The floor of a floor-standing transformer case lets in 17 litres of cooling air a second and carries the earth bar, in plant rooms and under open canopies; 1,000 are needed a year, with no money for large press tools. Measured from the middle of the case and from the ground, its underside lies 25 mm up, between two feet whose inner faces are 512 mm apart and have M8 holes at 45 mm height, 68 mm ahead of the middle and 172 mm behind it. The earth bar, 120 x 18 mm, has M6 bolts 50 mm to each side and 178 mm ahead, an earth strap needs an M6 stud 228 mm left and 150 mm ahead, a 12 mm finger must not pass, and there is room for 409 mm front to back and up to the conduits at 66 mm height.

The pan has to pass air, stop a finger and give the earth bar a sound contact. I make it from 1.5 mm galvanised steel, turret-punched and folded, so it needs no die of its own size. The earth contacts are masked from the powder coat and keep their zinc.

There are 152 slots, each 9.5 x 30 mm, which open about 430 cm2. At 17 litres a second the air moves at 0.017/0.043 = 0.4 m/s. A 12 mm finger cannot enter 9.5 mm. Webs of at least 12 mm stay between the slots, and their field ends 7 mm short of the earth bar.

The tray is 512 mm wide, to fit between the feet, and 406 mm deep. Its four edges turn up 35 mm. That leaves room for a flange nut round each M8 hole, 20 mm up, and keeps the top, at 60 mm, below the conduits. Notches of 3 mm at the corners keep the folds apart.

The part in CadQuery (millimetres):

```python
"""Base pan. Its underside is at z = 0, 25 mm above the ground; the front is towards -Y."""

import cadquery as cq

SHEET = 1.5
PLATE = 3
RELIEF = 2 * SHEET
CLEAR = {6: 8, 8: 9, 10: 11}  # clearance holes by thread
SIDES = (-1, 1)
CASE_W = 521
CASE_D = 412
CASE_Z = 25
CASE_X = CASE_W / 2
SLOT_W, SLOT_L, SLOT_R = 9.5, 30, 1
FOOT_Y = 52
FOOT_BOLT_PITCH, FOOT_BOLT_Z = 240, (45, 120)
FOOT_X = CASE_X - SHEET - PLATE / 2
PAN_W, PAN_D, PAN_H = 2 * FOOT_X - PLATE, CASE_D - 6, 35
PAN_SLOT_PITCH, PAN_SLOT_COUNT = (22, 42), (19, 8)  # air inlet
EARTH_BAR_Y, PAN_STUD_AT = -178, (-228, -150)
STUD_HOLE = 6.4  # for the earth bar's M6 bolts and the strap's M6 stud
LUG_W = 20
EARTH_WAYS = 4  # supply earth, load earth, electrode conductor and bonding jumper
EARTH_BOLT_PITCH = (EARTH_WAYS + 1) * LUG_W

FOOT_HOLES = [(FOOT_Y + end * FOOT_BOLT_PITCH / 2, FOOT_BOLT_Z[0] - CASE_Z) for end in SIDES]
STUD_HOLES = [(end * EARTH_BOLT_PITCH / 2, EARTH_BAR_Y) for end in SIDES] + [PAN_STUD_AT]


def folded(width, height, plane, length):
    """Sheet channel with these outside sizes, reaching equally far to both sides of the plane."""
    x = width / 2
    inner, outer = SHEET, 2 * SHEET  # bend radii
    return (
        cq.Workplane(plane)
        .moveTo(-x, height)
        .lineTo(-x, outer)
        .tangentArcPoint((outer, -outer))
        .lineTo(x - outer, 0)
        .tangentArcPoint((outer, outer))
        .lineTo(x, height)
        .lineTo(x - SHEET, height)
        .lineTo(x - SHEET, outer)
        .tangentArcPoint((-inner, -inner))
        .lineTo(-x + outer, SHEET)
        .tangentArcPoint((-inner, inner))
        .lineTo(-x + SHEET, height)
        .close()
        .extrude(length / 2, both=True)
    )


def tray(width, depth, height):
    """Sheet with four edges turned up."""
    return folded(width, height, "XZ", depth - 2 * RELIEF).union(
        folded(depth, height, "YZ", width - 2 * RELIEF)
    )


foot_holes = cq.Workplane("YZ").pushPoints(FOOT_HOLES).circle(CLEAR[8] / 2).extrude(PAN_W, both=True)
stud_holes = cq.Workplane("XY").pushPoints(STUD_HOLES).circle(STUD_HOLE / 2).extrude(SHEET)

slot = cq.Workplane("XY").rect(SLOT_W, SLOT_L).extrude(SHEET).edges("|Z").fillet(SLOT_R).val()
slots = (
    cq.Workplane("XY")
    .rarray(*PAN_SLOT_PITCH, *PAN_SLOT_COUNT)
    .eachpoint(lambda loc: slot.moved(loc))
)

result = tray(PAN_W, PAN_D, PAN_H).cut(foot_holes).cut(stud_holes).cut(slots)
```
